- Insulates one stator tooth of a 200 V servo motor and carries its coil: 19 turns of enamelled wire, 1.4 mm over the enamel, bent to no less than 2.8 mm radius at its centre.
- The coil is wound first; bobbin and coil then slide onto the tooth from outside.
- Tooth: 12 mm wide, 75 mm long. A shoulder stops the bobbin at radius 40.7 from the motor's axis, and the yoke's flat closes over it at radius 52.7.
- Teeth stand every 30°. A 0.5 mm insulating sheet lies on the middle plane of each slot.
- Along the motor, from the middle of the core: a connection board's face at 45.5 mm to the rear, a steel plate at 47 mm to the front. Both coil leads run to the board.
- At least 2 mm of creepage from wire to iron.
- Winding at up to 130 °C, varnished in place.
- 240,000 a year.

A one-piece tube round the tooth has no joint for creepage to cross. Flame-retardant PBT with 30% glass stands the winding's heat and flows into thin walls.

The flanges are 1.1 mm thick and leave 9.8 mm between them, exactly seven wires of 1.4 mm, so 19 turns lie in three layers. Walls along the slot are only about 1 mm, because slot width is copper. At the core's ends the saddles are 3 mm high with 2.1 mm corners, which gives the wire its 2.8 mm bend.

The flanges end at the slot's insulating sheet. The inner one stands 8 mm past the core and meets the board. The outer one does so only as a tongue 12.6 mm wide, so the first lead can pass beside it.

Creepage falls short at the ends of the outer flange. At the third layer of wire, draft leaves the flange 0.9 mm thick and 1.1 mm past the core: 2.0 mm in all, with nothing to spare. The bobbin has 0.1 mm of play at each end of the core, and when it sits to one side only 1.9 mm is left, under the 2 mm needed. BOBBIN_SHOULDER must grow from 1.2 to 1.4 mm: that gives 2.1 mm at worst and still clears the first lead.

The mould parts along the tooth's middle. A side core forms the opening and leaves toward the bore; its 0.55° draft is also the lead-in when the bobbin slides on.

The part in CadQuery (millimetres):

```python
"""Bobbin. One closed piece round the tooth, wound off the core. The coil's first lead passes beside the outer flange's tongue."""

import math
import cadquery as cq

SHEET, SHEETS, TEETH = 0.5, 150, 12
CORE_L = SHEET * SHEETS
TOOTH_W = 12
TIP_Y = 40.7
YOKE_Y = 52.7
TOOTH_PLAY = 0.04
BOBBIN_FLANK, BOBBIN_FLANGE, BOBBIN_SADDLE, BOBBIN_H, BOBBIN_GAP = 7.15, 1.1, 3, 8, 0.1
BOBBIN_TONGUE_W, BOBBIN_SHOULDER, BOBBIN_DRAFT = 12.6, 1.2, 0.55  # the flanges, thinned by their draft, give 2.0 of creepage to the iron, or 1.9 at one end when the bobbin's end play is all at the other
SEPARATOR_T = 0.5
WIRE_PITCH = 1.4
WIRE_BEND_R = 2.8
WIRE_LIFT = WIRE_PITCH / 2


def tan(degrees):
    return math.tan(math.radians(degrees))


HALF_TOOTH = 180 / TEETH


def bobbin_window():
    """The room for the tooth. It widens toward the bore: that is its lead-in, and the draft of a side core that leaves along -y."""
    width, length, depth = TOOTH_W + TOOTH_PLAY, CORE_L + 2 * BOBBIN_GAP, YOKE_Y - TIP_Y
    widening = 2 * depth * tan(BOBBIN_DRAFT)
    return (
        cq.Workplane("XZ", origin=(0, YOKE_Y, 0))
        .rect(width, length)
        .workplane(offset=depth)
        .rect(width + widening, length + widening)
        .loft(ruled=True)
    )


def flange_reach(y):
    """Half the width of a flange whose inner face lies at y: it ends on the separator."""
    return y * tan(HALF_TOOTH) - SEPARATOR_T / 2 / math.cos(math.radians(HALF_TOOTH))


outer, end = YOKE_Y - BOBBIN_FLANGE, CORE_L / 2 + BOBBIN_SADDLE
corner = WIRE_BEND_R - WIRE_LIFT
saddle = [(BOBBIN_FLANK, end - 0.1), (0, end), (-BOBBIN_FLANK, end - 0.1)]
bobbin = (
    cq.Workplane("XZ", origin=(0, TIP_Y + BOBBIN_FLANGE / 2, 0))
    .polyline(saddle + [(-x, -z) for x, z in saddle])
    .close()
    .extrude(-(outer - TIP_Y))
    .edges("|Y and (<X or >X)")
    .fillet(corner)
)
for y, past, reach in ((TIP_Y, BOBBIN_H, flange_reach(TIP_Y)), (outer, BOBBIN_H, BOBBIN_TONGUE_W / 2), (outer, BOBBIN_SHOULDER, flange_reach(outer))):
    flange = (
        cq.Workplane("YZ", origin=(0, y + BOBBIN_FLANGE / 2, 0))
        .rect(BOBBIN_FLANGE, CORE_L + 2 * past)
        .extrude(reach, both=True, taper=BOBBIN_DRAFT)
    )
    bobbin = bobbin.union(flange)

result = bobbin.cut(bobbin_window())
```
